Disposable 10 µL tips are pressed on this part with up to 15 N, and a piston moves air through it. Zero is the lower face of its holder, which has an M6 x 0.75 female thread reaching 9.5 mm above. The tips need a taper 3.1 mm across at 53 mm, widening 0.07 mm per mm for 8 mm upward, with a slimmer lead-in to 55 mm. The piston, 1.0 mm across, comes down the axis to 50.2 mm at most. It runs through an O-ring of 1 mm bore and 1 mm section centred at 27 mm, which is loaded from above and followed by a retainer and a spring, both 2.6 mm across. A moving sleeve surrounds the part, 7.9 mm inside at 0 and 4.0 mm at 46.5 mm. Users unscrew the assembly and steam it at 121 °C; sample vapour reaches the bore. Annual need: 5,000.

Steam and sample vapour point to PVDF. The taper must be the same on every piece, so it is injection moulded, with the parting line at the shoulder where it cannot cross the taper.

One stepped core forms the inside. From above, the bore narrows from 3.4 mm to a 2.75 mm gland, so the retainer and spring drop in easily. The ring, 3.0 mm outside, enters freely and is pushed home with the retainer. Between gland and piston the O-ring's 1 mm section is squeezed to 0.88 mm, or 12%.

Below the seal the bore is 1.62 mm and narrows to 1.2 mm at 51 mm. The piston has at least 0.1 mm of room a side in it and stops 0.8 mm short of its end. A 0.6 mm orifice leads out through the 2.2 mm pilot.

A shoulder 7.6 mm across seats on the holder. Two flats, 6.6 mm apart, give a grip for screwing the cone in. Where the tip wedges, 5 mm up the taper, 8.1 mm² of material carries 15 N at 1.9 MPa.

CAD program (build123d, mm):

```python
"""Tip cone. z = 0 is its upper end, 9 mm above the holder's lower face, and z grows toward the tip.
Stations (_X, LENGTH, CYLINDER_END) read 205 at the holder's lower face."""

import math
from build123d import *

LENGTH = 260
TIP_D, TIP_TAPER, TIP_L = 3.1, 0.07, 8
PILOT_L, PILOT_END = 2, 2.2
CYLINDER_D = 1.2
CYLINDER_END = 256
ORIFICE_D = 0.6
SEAL_X = 232
SEAL_BORE = 2.75
SEAL_MOUTH = 3.4
CONE_X = 195.5
CONE_THREAD = 6
SHOULDER_X = 205
SHOULDER_D = 7.6
SPIGOT_X = CONE_X + 0.5
CUT = Mode.SUBTRACT


def level(z):
    return Plane.XY.offset(z)


def turned(profile, start=0, mode=Mode.ADD):
    """Revolves (radius, station) points about z, with z = 0 at the station start."""
    with BuildSketch(Plane.XZ) as section:
        Polygon(*[(r, x - start) for r, x in profile], align=None)
    return revolve(section.sketch, Axis.Z, mode=mode)


def blocks(places, length, width, z0, z1, taper=0, mode=Mode.ADD):
    """Ribs or pockets of length x width at z0, which narrow by taper toward z1."""
    with BuildSketch(level(z0)) as rectangles:
        with Locations(*places):
            Rectangle(length, width)
    return extrude(rectangles.sketch, abs(z1 - z0), dir=(0, 0, math.copysign(1, z1 - z0)), taper=taper, mode=mode)


seat, flat = LENGTH - PILOT_L, SHOULDER_D / 2 - 0.5
bore = [(ORIFICE_D / 2, LENGTH), (ORIFICE_D / 2, seat), (CYLINDER_D / 2, CYLINDER_END), (CYLINDER_D / 2 + 0.21, SEAL_X + 0.8), (SEAL_BORE / 2, SEAL_X + 0.4), (SEAL_MOUTH / 2, SPIGOT_X)]
with BuildPart() as part:
    turned([(CONE_THREAD / 2, SPIGOT_X), (CONE_THREAD / 2, SHOULDER_X), (SHOULDER_D / 2, SHOULDER_X), ((TIP_D + TIP_TAPER * TIP_L) / 2, seat - TIP_L),
            (TIP_D / 2, seat), (PILOT_END / 2 + 0.05, seat + 0.3), (PILOT_END / 2, LENGTH), *bore], SPIGOT_X)
    blocks([(0, -flat - 1), (0, flat + 1)], 8, 2, SHOULDER_X - SPIGOT_X, SEAL_X - SPIGOT_X, taper=-0.5, mode=CUT)  # flats to turn it by

result = part.part
```
